- **Purpose:** a loose spring that holds one silicon wafer down in its closed carrier.
- **Wafer:** 100 mm diameter, 9.5 g, flats 32.5 and 18 mm long at 90°. Touch its back near the rim only, at several places all round.
- **Cap:** a flat plate 5.5 mm above the wafer's back when locked, 5.0 mm while closing. It turns about the axis and must not drag anything over the wafer.
- **Force:** at most 6 N while closing. At least 1.7 N must remain after a year, for a 10 g knock along the axis.
- **Base:** a seat of radius 50.7 mm round the wafer. Its dished floor has a radius of 228 mm and a flat middle of 2.5 mm radius. With the carrier open, the spring lies in this dish and the wafer on top.
- **Conditions:** clean contact with silicon, 5 to 55 °C, isopropanol and acetone.
- **Quantity:** 100,000 a year.

The spring must press at the rim yet meet the turning cap only on the axis. An arch does both: a hub at the crown and eight arms down to the wafer's edge. Given the dish's own curve, it also nests in the open base.

It is injection moulded in its free shape from unfilled polypropylene, which is clean and withstands the solvents. Polypropylene creeps, so the new force must be well above 1.7 N.

At 1.6 mm thick the arch stands 7.1 mm above the wafer's back, so the locked cap squeezes it by 1.6 mm, less whatever the cap itself bends. I estimate 4.5 N new, 5.9 N while closing and half after creep, all to be tested.

From a 56 mm hub the arms widen from about 15 to 19 mm, with 2 mm radii at tips and roots. The tips end at radius 50.3 mm, past the wafer's rim but 0.4 mm inside the seat.

CAD program (build123d, mm):

```python
"""Spider, hollow side up as it lies in the open base: z = 0 is its crown."""

from math import sqrt
from build123d import *

OUTER_R = 55.5
SKIRT_H = 10
SEAT_R = 50.7
DISH_DEPTH = 5.7
CENTRE_FLAT = 2.5  # radius of the flat in the middle of dish and spider
SPIDER_R = 50.3
TIP_W = 19
TIP_R = 2
ARMS, SPIDER_T, HUB_R, ROOT_W = 8, 1.6, 28, 15
DISH_SPHERE = (SEAT_R**2 + DISH_DEPTH**2) / (2 * DISH_DEPTH)


def sag(r):
    """Height of the dish, and of the spider's arch, above its middle."""
    return DISH_SPHERE - sqrt(DISH_SPHERE**2 - r**2)


def dished(radius, low, thickness):
    """A round plate with the curve of the dish, lowest at z = low."""
    with BuildPart() as plate:
        with BuildSketch(Plane.XZ):
            with BuildLine():
                under = RadiusArc((CENTRE_FLAT, low), (radius, low + sag(radius)), -DISH_SPHERE)
                over = RadiusArc(under @ 0 + (0, thickness), under @ 1 + (0, thickness), -DISH_SPHERE)
                Polyline(under @ 0, (0, low), (0, low + thickness), over @ 0)
                Line(under @ 1, over @ 1)
            make_face()
        revolve(axis=Axis.Z)
    return plate.part


with BuildPart() as spider:
    # Hub, and arms that widen to rounded tips
    with BuildSketch() as plan:
        Circle(HUB_R)
        with PolarLocations(0, ARMS):
            Polygon((HUB_R - TIP_R, -ROOT_W / 2), (SEAT_R, -TIP_W / 2),
                    (SEAT_R, TIP_W / 2), (HUB_R - TIP_R, ROOT_W / 2), align=None)
        Circle(SPIDER_R, mode=Mode.INTERSECT)
        fillet([v for v in plan.vertices() if abs(v.Y) > TIP_R], TIP_R)
    extrude(amount=SKIRT_H, both=True)
    add(dished(OUTER_R, 0, SPIDER_T), mode=Mode.INTERSECT)

result = spider.part
```
